A block of light trim foam sits between the upper rails of our submersible, under a hull that is lowered onto the frame by hand. Design a cover for the smaller part of the block's top face, so that knocks don't dent it. One a year.

That face is flat, 44 mm fore and aft and 156 mm across. Rails stand along both 44 mm edges and rise 4 mm above it. Along one long edge the foam drops into a notch, where a metal cradle under the hull comes down at each fitting. The hull's underside ends up 11.5 mm above the face.

There is no steady load. The cover is under pool water for hours and then dries in the sun, and it must not change the trim noticeably.

Knocks on foam call for something soft and tough that stays flat, so I use 2 mm chloroprene rubber sheet, which stands water and sun. It needs no die: a sharp knife cuts the outline. Don't cut it with a laser, since burning chloroprene gives off hydrogen chloride, which harms the lungs and corrodes the machine.

At 2 mm it stays 2 mm below the rails' tops, and 9.5 mm remains to the hull in place.

The outline is 41 x 150 mm. That leaves 1.5 mm of foam at each long edge, so the cradle doesn't catch the rubber on its way into the notch, and 3 mm at each rail. The corners have 3 mm radii, since a sharp corner is where a glued sheet starts to peel.

The volume is 12 ml, so under water it weighs only a few grams. It is glued over its whole face, because foam holds no screws.

The part in build123d (millimetres):

```python
"""Short pad."""

from collections import namedtuple
from build123d import *

TUBE = 20
FRAME_W = 196
CROSS_L = FRAME_W - 2 * TUBE
Hull = namedtuple("Hull", "r bore length x z way hoops posts standoff key pocket")  # the pad uses only hoops: where the hull's cradles stand along the frame
UPPER = Hull(r=77.5, bore=73, length=968, x=453, z=487, way=1, hoops=(-361, 299), posts=((-58, 0), (58, 0), (0, -60)), standoff=40, key=-955, pocket=69)
PAD_T = 2
BOW_FOAM_X = (-525, -446)
AFT_FOAM_X = (244, 466)
FOAM_NOTCH, PAD_MARGIN = (22, 20), 3


def span(ends):
    return ends[1] - ends[0]


PADS_X = (BOW_FOAM_X, (AFT_FOAM_X[0], UPPER.hoops[1] - FOAM_NOTCH[0] / 2), (UPPER.hoops[1] + FOAM_NOTCH[0] / 2, AFT_FOAM_X[1]))
ends = PADS_X[1]

with BuildPart() as sheet:
    with BuildSketch():
        RectangleRounded(span(ends) - PAD_MARGIN, CROSS_L - 2 * PAD_MARGIN, PAD_MARGIN)
    extrude(amount=PAD_T)

result = sheet.part
```
